The crown of a toy robot's head is its battery door. A parent opens it with a screwdriver; a child must not.

Datum: middle of the battery bay; x left, y back, z out through the crown, in mm. The opening is 48 wide, steps in to 45.2 behind y 21.9, and runs from y −39.4 to 35.5 on the centre line. The head's wall is 2 thick, and its skin lies about 22 above the datum. Three AA cells of 23 g lie side by side along y, between y −28 and 24, with their tops at z 6.25 at most.

The tray below has a screw boss at (0, 29.8), its top at z 6.0, for a 2.3 × 8 tapping screw. A 0.5 washer on the thread, under the door, keeps the screw with it.

A fixed headband crosses 9 above the crown, so the door cannot lift straight off. The toy gets dropped from 850 mm. 200,000 a year.

The headband forbids a lift-off lid, so the door hooks in at the front, tips down and takes one screw at the back.

Two tabs, 6 mm wide, reach 1.4 mm under the head's front edge. They are about 1.35 thick at the seam and thin out almost to an edge at their tips. The screw sits in a deep well whose underside is at z 6.5, which leaves room for the washer on the boss. A lug 7.6 mm wide overlaps the front edge and gives the thumb something to push the door back with.

The shell is ABS, 2 mm thick like the head, and follows its curve. The seam is 0.2 mm wide at the front, and the draft of the door's rim widens it to about 0.35 mm at the sides. The crown is much higher than the cells, so two cross ribs reach down to z 6.85, just above them. In a drop they stop the cells from jumping out of their contacts.

The rim meets the curved underside at a slant, and its lower edge is rounded by 0.3 mm so that it fills. The rear edge has a 0.4 mm flat for the gate.

The model, in CadQuery:

```python
"""Battery door, drawn in its place on the robot: the origin is on the floor under the waist's axis, x left, y back, z up.
The brief's datum is the plane BAY, which lies at (0, 6, 124.5) and leans back by 15 degrees."""

import math
from functools import cache
import cadquery as cq

WALL = 2.0
THIN = 1.6
DRAFT, SEAM = 0.6, 0.15
BITE = 0.8  # how far inside the skin a rib or boss ends
BLUNT_R = 0.3  # the round on an edge that would run out too thin to fill
GATE_SINK = 0.4  # the depth of the flat or relief at a gate, which keeps the stub off the next piece
CLEAR_D = 2.5
WELL_D = 4.8
TUBE_D = 7.6
HEAD_Z, HEAD_SIDE, HEAD_FRONT, HEAD_BACK, HEAD_HIGH = 108, 43, 48, 46, 39
HEAD_FULL, FRONT_FULL, BROW_FULL, NAPE_FULL = 2.35, 2.55, 2.1, 2.2
PANEL_SINK = 0.4
EAR_X = 41.3
BAY_LEAN = 15
BAY = cq.Plane(
    origin=(0, 6, 124.5),
    xDir=(1, 0, 0),
    normal=(0, math.sin(math.radians(BAY_LEAN)), math.cos(math.radians(BAY_LEAN))),
)
CELL_Z = -1
TRAY_FLOOR = CELL_Z - 7.25
DOOR_W, DOOR_FRONT, DOOR_CORNER, DOOR_JOG, DOOR_STEP, DOOR_HEEL, DOOR_BACK = 24, -39.4, -32, 20.5, 1.4, 28.3, 35.5
DOOR_SCREW_Y, DOOR_SEAT_Z, DOOR_TAB_X, DOOR_TAB_W, DOOR_TAB_L, DOOR_TAB_Z = 29.8, 6.5, 12, 6, 1.4, -0.4
DOOR_RIBS_Y = (-18, 12)
DOOR_RIB_W = 34
LUG_W, LUG_FRONT, LUG_BACK, LUG_Y, LUG_Z, LUG_SLOPE = 7.6, -42, -36.6, -32, 140.6, 24


def tan(angle):
    return math.tan(math.radians(angle))


def socket(foot, way, d, length, draft=DRAFT):
    """A round boss or hole, d across at its foot, that widens along its way."""
    return cq.Workplane(obj=cq.Solid.makeCone(d / 2, d / 2 + length * tan(draft), length, foot, way))


def hoop(plane, right, left, high, full, count=24):
    """A closed oval, beginning at its bottom; full(cos, sin) says how square it is there."""
    points = []
    for k in range(count):
        c, s = math.sin(k * math.tau / count), -math.cos(k * math.tau / count)
        r = (abs(c) ** full(c, s) + abs(s) ** full(c, s)) ** (-1 / full(c, s))
        points.append((r * c * (right if c > 0 else left), r * s * high))
    return plane.spline(points, periodic=True, parameters=list(range(count + 1)), makeWire=True).val()


@cache
def head_form(inset):
    """The head, so far inside its skin, lofted from ear to ear."""
    side, end, sections = HEAD_SIDE - inset, EAR_X - max(inset - PANEL_SINK, 0), []
    full = lambda c, s: (NAPE_FULL + HEAD_FULL + BROW_FULL + NAPE_FULL) / 4 + (HEAD_FULL - BROW_FULL) / 2 * s * c * (1 - c) / 1.2
    for k in range(-9, 10):
        x = end * math.sin(k * 0.15) / math.sin(1.35)
        half = lambda size, n: (size - inset) * (1 - abs(x / side) ** n) ** (1 / n)
        plane = cq.Workplane("YZ", origin=(x, 0, HEAD_Z))
        sections.append(hoop(plane, half(HEAD_BACK, HEAD_FULL), half(HEAD_FRONT, FRONT_FULL), half(HEAD_HIGH, HEAD_FULL), full))
    return cq.Workplane(obj=cq.Solid.makeLoft(sections))


def door_prism(inset):
    """The outline of the battery door, across the crown."""
    w, heel = DOOR_W - inset, DOOR_W - DOOR_STEP - inset
    return (
        cq.Workplane(BAY)
        .workplane(offset=-0.5)
        .moveTo(-w, DOOR_CORNER + inset)
        .threePointArc((0, DOOR_FRONT + inset), (w, DOOR_CORNER + inset))
        .lineTo(w, DOOR_JOG - inset)
        .lineTo(heel, DOOR_JOG + DOOR_STEP - inset)
        .lineTo(heel, DOOR_HEEL - inset)
        .threePointArc((0, DOOR_BACK - inset), (-heel, DOOR_HEEL - inset))
        .lineTo(-heel, DOOR_JOG + DOOR_STEP - inset)
        .lineTo(-w, DOOR_JOG - inset)
        .close()
        .extrude(30.5, taper=DRAFT)
    )


def door_tabs():
    return (
        cq.Workplane(BAY)
        .workplane(offset=DOOR_TAB_Z)
        .pushPoints([(x, DOOR_FRONT + 2.4) for x in (-DOOR_TAB_X, DOOR_TAB_X)])
        .rect(DOOR_TAB_W, 6.4)
        .extrude(12 - DOOR_TAB_Z)
    )


def door_lug():
    """The thumb lug, which overlaps the door's front edge."""
    inset = 15 * tan(1)
    length = LUG_BACK - LUG_FRONT
    foot = cq.Sketch().rect(LUG_W, length).vertices().fillet(1.3)
    top = cq.Sketch().rect(LUG_W - 2 * inset, length - 2 * inset).vertices().fillet(1.3)
    slope = cq.Plane(
        origin=(0, LUG_Y, LUG_Z),
        xDir=(1, 0, 0),
        normal=(0, -math.sin(math.radians(LUG_SLOPE)), math.cos(math.radians(LUG_SLOPE))),
    )
    return (
        cq.Workplane(BAY)
        .workplane(offset=-1)
        .center(0, (LUG_FRONT + LUG_BACK) / 2)
        .placeSketch(foot, top.moved(cq.Location(cq.Vector(0, 0, 15))))
        .loft()
        .cut(cq.Workplane(slope).rect(60, 60).extrude(30))
        .faces(">Z")
        .edges()
        .fillet(0.6)
    )


def gate_flat():
    """The flat on the door's rear edge that keeps the gate's stub off the head."""
    front, back = DOOR_BACK - SEAM - GATE_SINK, DOOR_BACK + 1
    return cq.Workplane(BAY).center(0, (front + back) / 2).rect(2 * DOOR_W, back - front).extrude(15, taper=-DRAFT)


seat = BAY.toWorldCoords((0, DOOR_SCREW_Y, DOOR_SEAT_Z))

# they hook under the brow
tabs = (
    door_tabs()
    .intersect(head_form(WALL + SEAM).union(head_form(BITE).intersect(door_prism(SEAM - 0.04))))
    .intersect(door_prism(-DOOR_TAB_L))
    .cut(head_form(WALL + 1.5))
)

# they keep the cells down
ribs = (
    cq.Workplane(BAY)
    .workplane(offset=22)
    .pushPoints([(0, y) for y in DOOR_RIBS_Y])
    .rect(DOOR_RIB_W, 1.4)
    .extrude(TRAY_FLOOR + 15.1 - 22, taper=DRAFT)
    .intersect(head_form(BITE))
)

lug = door_lug().cut(head_form(-2 * SEAM).cut(door_prism(SEAM - 0.04))).cut(head_form(BITE))

door = head_form(0).intersect(door_prism(SEAM)).cut(head_form(WALL)).cut(gate_flat())
# the rim meets the underside at a slant, so its lower edge is rounded
door = door.faces(cq.selectors.NearestToPointSelector((0, 0, HEAD_Z))).edges().fillet(BLUNT_R)
door = (
    door.union(tabs)
    .union(ribs)
    .union(lug)
    .union(socket(seat, BAY.zDir, TUBE_D - 0.4, 14).intersect(head_form(BITE)))
    .cut(socket(seat + BAY.zDir * THIN, BAY.zDir, WELL_D, 15))
    .cut(cq.Workplane(obj=cq.Solid.makeCylinder(CLEAR_D / 2, 2, seat, BAY.zDir)))
)

result = door
```
